Badges are laid by hand on this moving work surface, and then it carries them up to 360 mm back, partly under a hood, to be painted. The work area is 300 x 400 mm and bears 100 N; needles come within 0.15 mm of it, and an overhead camera must locate it in every picture. From its front edge and centreline, two upright supports 8 mm thick and 170 mm long begin 115 mm back, with outer faces 300 mm apart. M3 screws pass down through them at 128, 176, 224 and 272 mm, 145.5 mm to each side. The gap between the fixed plates is 302 mm. At the loading position the hood's edge is 495 mm back and 19 mm above the surface; buffers allow 16 mm more travel. 240 a year.

A surface this close to the needles has to be flat, so it is ground 6061 plate, 10 mm thick and hard-anodised. With 100 N in the middle, a strip 170 mm wide across the 291 mm between the supports sags about 0.05 mm.

If the plate ended at 400 mm, its rear edge would slide in under the hood and could shear a finger. I add a 120 mm tail. At the loading position 25 mm of it is already inside, and 9 mm remain even on the buffer.

Four drilled marks, 2.5 mm wide and 1 mm deep, sit 12 mm in from the corners of the work area for the camera. Eight M3 heads lie in counterbores 3.2 mm deep. These come within 1.3 mm of the side edges, the price of supports placed as far out as possible.

CAD program (OpenSCAD, mm):

```openscad
/* Table. Behind the 400 x 300 work area a tail stays under the hood at every stroke, so that no edge closes on a hand there.

The origin is the middle of the work area, on the underside; x runs back, so the front edge is x = -200, and y = 0 is the centreline. */

$fn = 96;

TABLE = [300, 400, 10];
TABLE_TAIL = 120;
MARK_D = 2.5;
MARK_IN = 12;
CHEEK_PITCH = [48, 291];
TABLE_SINK = 3.2;
CLEAR = 3.4; // M3
HEAD = 5.5; // M3
CORNER_R = 2;
MARK_DEPTH = 1;
eps = 0.01;

function about(length, centre = 0) = [centre - length / 2, centre + length / 2];

function row(count, pitch, centre = 0) =
    [for (k = [0 : count - 1]) centre + (k - (count - 1) / 2) * pitch];

function four(a, b) = [for (u = about(a), v = about(b)) [u, v]];

CHEEK_ROW = row(4, CHEEK_PITCH[0]);
TABLE_HOLES = [for (u = CHEEK_ROW, v = about(CHEEK_PITCH[1])) [u, v]];

module rounded_rectangle(w, h, r) {
    offset(r = r)
        translate([r, r])
            square([w - 2 * r, h - 2 * r]);
}

// Cuts down from the top face
module drill(places, d, depth) {
    for (p = places)
        translate([p[0], p[1], TABLE[2] - depth])
            cylinder(d = d, h = depth + eps);
}

module counterbore(places, sink) {
    drill(places, CLEAR, TABLE[2] + eps);
    drill(places, HEAD + 1, sink);
}

difference() {
    translate([-TABLE[1] / 2, -TABLE[0] / 2, 0])
        linear_extrude(TABLE[2])
            rounded_rectangle(TABLE[1] + TABLE_TAIL, TABLE[0], CORNER_R);
    counterbore(TABLE_HOLES, TABLE_SINK);
    // the camera finds the table by these four marks, even if the camera has shifted
    drill(four(TABLE[1] - 2 * MARK_IN, TABLE[0] - 2 * MARK_IN), MARK_D, MARK_DEPTH);
}
```
